Each of the robot's three whip antennas needs a foot on the outside of the rear wall. The antenna has an M8 stud 8 mm long under a 17 mm flange and must stand upright. Its tip is 372 mm above the flange. Allow for 10 N there, pulling away from the wall.

The datum is the centre of the 4.5 mm hole where the 2 mm antenna cable leaves the wall. A rubber grommet, 4.9 mm across before it is pressed in, seals the cable there and stands 4 mm out of the wall. Two M3 threads lie 11 mm below it, 6.5 mm to each side. The wall is aluminium, 3.5 mm thick. The next antenna may be 28 mm away, so keep within 14 mm on either side.

The cable must reach the stud without showing outside. Rain, mud and hose water all get here. 900 a year.

The flange has a radius of 8.5 mm, so I put the antenna's axis 10 mm out from the wall, which leaves 1.5 mm between them. Round that axis the block is a D in plan, 22 mm wide and 21 mm deep, so neighbours 28 mm apart stay 6 mm clear.

The M8 thread enters from the top, 13 mm above the datum. Its core hole runs on to 16 mm deep and meets a 4.5 mm cross hole from the wall. The cable turns the corner inside solid metal. The cross hole also takes the end of the grommet. To keep water out of the hull, the block is bedded on the wall in non-setting sealant, and each M3 screw gets thread locker and a sealing ring under its head.

The two M3 screws sit in deep counterbores with 8 mm of metal under their heads. They are the weak spot: the block's lower edge is only 5 mm below them. A 10 N pull makes 10 x 0.401 = 4.0 N m, or 400 N a screw. I accept that for short knocks.

Milled from 6061 bar and drilled from three sides, it needs no tool of its own. It is anodised.

The part in CadQuery (millimetres):

```python
"""Antenna block. x = 0 lies on the outside of the rear wall, x points away from it and z up; the brief's datum is at (0, 0, 71)."""

import cadquery as cq

PITCH = {2: 0.4, 2.5: 0.45, 3: 0.5, 4: 0.7, 5: 0.8, 6: 1, 8: 1.25, 16: 1.5}
CLEAR = {2: 2.4, 2.5: 2.9, 3: 3.4, 4: 4.5, 5: 5.5}
NOSE_X = 310
ANTENNA_X, ANTENNA_Z, COAX_Z, ANTENNA_SCREWS = NOSE_X + 10, 84, 71, [(-6.5, 60), (6.5, 60)]

reach = ANTENNA_X - NOSE_X

part = (
    cq.Workplane("XY", origin=(0, 0, 55))
    .moveTo(0, -11)
    .lineTo(reach, -11)
    .threePointArc((reach + 11, 0), (reach, 11))
    .lineTo(0, 11)
    .close()
    .extrude(ANTENNA_Z - 55)
)

# M8 thread for the antenna, with its core hole
part = (
    part.copyWorkplane(cq.Workplane("XY", origin=(0, 0, ANTENNA_Z)))
    .pushPoints([(reach, 0)])
    .cboreHole(8 - PITCH[8], 8, 10, depth=16)
)

# coax passage from the rear wall
part = (
    part.copyWorkplane(cq.Workplane("YZ"))
    .pushPoints([(0, COAX_Z)])
    .circle(4.5 / 2)
    .cutBlind(reach)
)

# counterbored M3 screws
part = (
    part.copyWorkplane(cq.Workplane("YZ", origin=(reach + 11, 0, 0)))
    .pushPoints(ANTENNA_SCREWS)
    .cboreHole(CLEAR[3], 1.5 * 3 + 1.5, reach + 3, depth=reach + 11)
)

result = part
```
